Under a slot in a glass table top a clear shutter, 256 x 90 and 5 thick with corners of radius 4, slides 85 mm to the back, and it needs a guide that sits against the glass from below and can't be seen from above. Measured from the slot's centre and the glass's underside, a soft liner's flange reaches ±120.5 by ±37.5 and hangs down 2.5; the shutter must never rub on it, yet a 1.6 mm dental bur may not slip between them. A ledge that reaches 7 in from the guide's inner edges will be bonded under the guide for the shutter to run on, a hand may press on the shutter with 50 N, the space is free for 200 mm all round but for a clear sensing foil on the glass, 0.2 thick, which reaches ±127.5 by ±44.5 and sends a tail out to the back, and we build 25 a year.

The guide sets both the shutter's path and its height. It is a U of clear acrylic, open to the back, cut by laser from sheet.

Its thickness is the size that matters: 2.5 for the flange, 5 for the shutter and 0.5 between them makes 8. The gap then neither rubs nor lets a bur through. Cast sheet doesn't hold its thickness that closely, so the part is faced to 8 and polished clear again.

The legs stand 256.6 apart, 0.3 clear of the shutter on each side. The front bar is where the shut shutter stops. The legs clear the foil by 0.8 and the front bar clears it by 0.5. The legs run to y = 135, 5 beyond the shutter's edge when it is fully open, so it is guided all the way.

Bars about 12 wide give some 7,500 mm² of bond, and 50 N spread evenly over that is under 0.01 MPa. But the shutter bears on the ledge, up to 13 inward of the bond's middle, and so peels it. If one leg takes all 50 N along the shutter's 90 mm, that is 650 N·mm on 90 x 11.7² / 6 = 2,050 mm³, or 0.32 MPa; with 0.05 of direct pull, the bond's inner edge sees nearly 0.4 MPa. A clear structural adhesive holds several MPa, so the bars are wide enough.

CAD program (build123d, mm):

```python
"""Shutter track."""

from build123d import *

SHUTTER_L = 256
SHUTTER_W = 90
SHUTTER_TRAVEL = 85
TRACK_W = 12
TRACK_T = 8
TRACK_PLAY = 0.3
Z = Vector(0, 0, 1)
CUT = Mode.SUBTRACT


def both(size):
    return (-size, size)


def block(x, y, z, r=0, along=Z, mode=Mode.ADD):
    """A rectangle extruded along an axis, with corners of radius r."""
    plane, u, v, w = {0: (Plane.YZ, y, z, x), 1: (Plane.ZX, z, x, y), 2: (Plane.XY, x, y, z)}[tuple(along).index(1)]
    with BuildSketch(plane.offset(min(w))) as outline:
        with Locations((sum(u) / 2, sum(v) / 2)):
            size = abs(u[1] - u[0]), abs(v[1] - v[0])
            RectangleRounded(*size, r) if r else Rectangle(*size)
    extrude(outline.sketch, abs(w[1] - w[0]), mode=mode)


t = TRACK_T
lap = 0

half, front, back = SHUTTER_L / 2, -SHUTTER_W / 2, SHUTTER_W / 2 + SHUTTER_TRAVEL + 5
with BuildPart() as p:
    block(both(half + TRACK_W), (front - TRACK_W, back), (-t, 0), r=3)
    block(both(half + TRACK_PLAY - lap), (front + lap, back + 10), (-t, 0), r=3, mode=CUT)

result = p.part
```
